In two joints of a robot arm, a strain wave gear's input hub slides onto a keyed motor shaft. Something must keep the hub from creeping along the shaft in either direction.
- Shaft: 14 mm diameter, M5 thread 10 mm deep in its end.
- Hub: its end face is flush with the shaft's end, and has two M3 threads on a 21 mm circle, opposite each other.
- Screws: socket heads, 8.5 mm across for M5 and 5.5 mm for M3.
- Thrust: estimated at 100 N, either way, reversing with the torque.
- Room: 42 mm diameter and 15 mm beyond the shaft's end, heads included.
- It turns at up to 5,000 rpm in grease.
- 2,000 a year, two in each arm.

Because hub and shaft end flush, one flat disc can hold both. The M5 screw ties it to the shaft, and the two M3 screws tie the hub to it, so thrust is taken in both directions without a shoulder or a circlip.

It is turned from C45 bar, 28 mm across and 3 mm thick, then drilled. At 28 mm there is 1.8 mm of metal outside the M3 holes, and their heads stay within the rim. Between the M5 head and the M3 heads 3.5 mm stays free.

At 3 mm the disc is stiff for 100 N, and with the M5 head it stands 8 mm high in the 15 mm allowed. The holes are 5.5 and 3.4 mm, plain clearance, since the key carries the torque. The disc is symmetrical, so it runs balanced and fits either way up.

CAD program (OpenSCAD, mm):

```openscad
// Generator washer.

$fn = 96;

CLEAR_3 = 3.4;
CLEAR_5 = 5.5;
EDGE = 0.3;  // lead-in chamfers
HUB_D = 28;
HUB_PCD = 21;
WASHER_T = 3;
eps = 0.01;

module bore(d, z0, z1) {
    translate([0, 0, z0 - eps])
        cylinder(d = d, h = z1 - z0 + 2 * eps);
}

module circle_of(pcd, count, start = 0) {
    for (k = [0 : count - 1])
        rotate([0, 0, start + 360 * k / count])
            translate([pcd / 2, 0, 0])
                children();
}

// A disc with both rims chamfered.
module chamfered_disc(d, h, edge) {
    rotate_extrude()
        polygon([
            [0, 0],
            [d / 2 - edge, 0],
            [d / 2, edge],
            [d / 2, h - edge],
            [d / 2 - edge, h],
            [0, h]
        ]);
}

module washer() {
    difference() {
        chamfered_disc(HUB_D, WASHER_T, EDGE);
        bore(CLEAR_5, 0, WASHER_T);
        circle_of(HUB_PCD, 2, 90)
            bore(CLEAR_3, 0, WASHER_T);
    }
}

washer();
```
